To draw a power module from its socket, a technician swings out a handle and pulls with up to 80 N. It turns on two 2 mm spring pins in line, in posts whose slots are centred 32 mm apart and 2.6 mm wide. Taking the pins' axis as datum, the slot floors lie 3.05 mm towards the panel, and the posts are 6.5 mm in diameter and end 3 mm outwards. The handle folds flat across the panel and opens 90 degrees to straight out. The pins' grip holds it at any angle between. It should stop against the slot floors at both ends. Folded, it may reach 38 mm from the axis before it covers a lamp, and its height along the axis must stay under 40 mm. Bare hands use it. The yearly number is 20,000.

A U of 6 mm rod is comfortable to pull and simple to bend. In C10C it takes a centre-line radius of 7 mm, just over one diameter. Chrome suits bare hands.

With the pull in the middle, the bar sees 80 x 32 / 4 = 640 Nmm on 21.2 mm³, or 30 MPa. The bar's centre is 26 mm from the pins, and the legs leave 26 mm between them, enough for one finger. The whole handle is 38 high and reaches 29.

Each end is milled to a tongue 2.4 thick, 0.2 less than its slot. The full rod starts 4.4 from the pin, clear of the post. The tongue's end is 3 mm past the pin. Its hole is 2 mm with no play added, so that the spring pin grips it and the handle stays where it is left. One of its corners is rounded about the pin, so that it can turn through the quarter circle. The other stays square and meets the slot's floor when the handle points straight out.

The part in FreeCAD (millimetres):

```python
"""Handle. Pivots about z. One corner of each tongue is round; the square one stops it straight out."""

import math

import FreeCAD as App
import Part
from FreeCAD import Vector

FAN_PITCH = 32
ROD = 6
REACH = 26
ROD_R = 7
TONGUE, SHOULDER = 2.4, 4.4
PIN_D = 2

r, z = ROD / 2, FAN_PITCH / 2

bend_x, bend_z = REACH - ROD_R, z - ROD_R
d = ROD_R * math.sqrt(0.5)
path = Part.Wire([
    Part.LineSegment(Vector(-r, 0, -z), Vector(bend_x, 0, -z)).toShape(),
    Part.Arc(
        Vector(bend_x, 0, -z),
        Vector(bend_x + d, 0, -bend_z - d),
        Vector(REACH, 0, -bend_z),
    ).toShape(),
    Part.LineSegment(Vector(REACH, 0, -bend_z), Vector(REACH, 0, bend_z)).toShape(),
    Part.Arc(
        Vector(REACH, 0, bend_z),
        Vector(bend_x + d, 0, bend_z + d),
        Vector(bend_x, 0, z),
    ).toShape(),
    Part.LineSegment(Vector(bend_x, 0, z), Vector(-r, 0, z)).toShape(),
])
profile = Part.Wire(Part.makeCircle(r, Vector(-r, 0, -z), Vector(1, 0, 0)))
handle = path.makePipeShell([profile], True, False)

# Flatten the rod ends into tongues
waste = Part.makeBox(
    SHOULDER + r, 2 * ROD, FAN_PITCH + 2 * ROD, Vector(-r, -ROD, -z - ROD)
)
for tongue_z in (-z, z):
    tongue = Part.makeBox(
        SHOULDER + r, 2 * ROD, TONGUE, Vector(-r, -ROD, tongue_z - TONGUE / 2)
    )
    waste = waste.cut(tongue)
handle = handle.cut(waste)

# Round one corner of each tongue and drill for the pin
a = Vector(-r, 0, -FAN_PITCH)
b = Vector(-r, r, -FAN_PITCH)
c = Vector(0, r, -FAN_PITCH)
on_arc = Vector(-r * math.sqrt(0.5), r * math.sqrt(0.5), -FAN_PITCH)
outline = Part.Wire([
    Part.LineSegment(a, b).toShape(),
    Part.LineSegment(b, c).toShape(),
    Part.Arc(c, on_arc, a).toShape(),
])
corner = Part.Face(outline).extrude(Vector(0, 0, 2 * FAN_PITCH))
pin = Part.makeCylinder(PIN_D / 2, 2 * FAN_PITCH, Vector(0, 0, -FAN_PITCH))

result = handle.cut(corner).cut(pin)
Part.show(result)
```
